Anyone behind the sprayer must find its emergency stop at waist height. The stop box needs a stand on the rear bumper.

Set the datum on the bumper's top face, midway between two M8 threads that are 60 mm apart across the machine. The bumper is a 101.6 mm square tube with 19 mm corner radii. The box's underside belongs 223.6 mm above the datum, and its centre 100 mm forward of it, so that the button doesn't stick out behind the bumper. The box is 144 mm wide and 156 deep, weighs 1.5 kg, and has two M6 threads in its underside, 60 mm apart across the machine.

The button sits 95 mm above the underside and is struck forward; take 250 N. The place is open to spray and washing. Fifty stands a year.

A blow on the button acts 319 mm above the bumper, so bending sets the thickness. I choose 9.53 mm stainless 304, laser cut and bent twice into a Z: a foot on the bumper, an upright, and a shelf that reaches 130 mm forward under the box.

The stand is 110 mm wide. A 66 mm window in the upright leaves two legs of 22 mm, which saves weight and lets water through. At the window's lower edge, 250 N x 259 mm on 666 mm³ gives 97 MPa, safe for this steel.

The bends have 19 mm inside radius, and the upright stands far enough forward for the M8 heads to sit flat. The foot has 9 mm holes, 60 mm apart. The shelf has 6.6 mm holes at the same pitch, and its screws go up into the box from below. It is passivated, so washing leaves no paint to chip.

The part in CadQuery (millimetres):

```python
"""Stop stand. Two legs that hold the stop box above the rear bumper."""

import cadquery as cq

PLATE = 9.53
SLAB = 19.05
CLEAR = {4: 4.5, 5: 5.5, 6: 6.6, 8: 9, 10: 11, 12: 13.5, 14: 15.5, 16: 17.5, 20: 22}  # clearance holes
RAIL_LOW = 480
TAIL_H = 152.4
TAIL_TOP = RAIL_LOW + TAIL_H
STOP_Z = 856
STOP_PITCH = 60

h = STOP_Z - TAIL_TOP
near = cq.selectors.NearestToPointSelector

stand = (
    cq.Workplane("YZ")
    .polyline([
        (-130, h - PLATE), (-48, h - PLATE), (-48, 0), (25, 0),
        (25, PLATE), (-48 + PLATE, PLATE), (-48 + PLATE, h), (-130, h),
    ])
    .close()
    .extrude(55, both=True)
)

# Bends: inside radius SLAB, outside radius SLAB + PLATE
stand = stand.edges(near((0, -48, h - PLATE)) + near((0, -48 + PLATE, PLATE))).fillet(SLAB)
stand = stand.edges(near((0, -48, 0)) + near((0, -48 + PLATE, h))).fillet(SLAB + PLATE)

# Window between the two legs
window = (
    cq.Workplane("XZ", origin=(0, 0, h / 2))
    .rect(66, h - 120)
    .extrude(100)
    .edges("|Y")
    .fillet(8)
)

# Bolt holes in the foot and in the top flange
foot_holes = (
    cq.Workplane("XY", origin=(0, 0, -1))
    .rarray(STOP_PITCH, 1, 2, 1)
    .circle(CLEAR[8] / 2)
    .extrude(13)
)
top_holes = (
    cq.Workplane("XY", origin=(0, -100, h - 12))
    .rarray(STOP_PITCH, 1, 2, 1)
    .circle(CLEAR[6] / 2)
    .extrude(13)
)

result = stand.cut(window).cut(foot_holes).cut(top_holes)
```
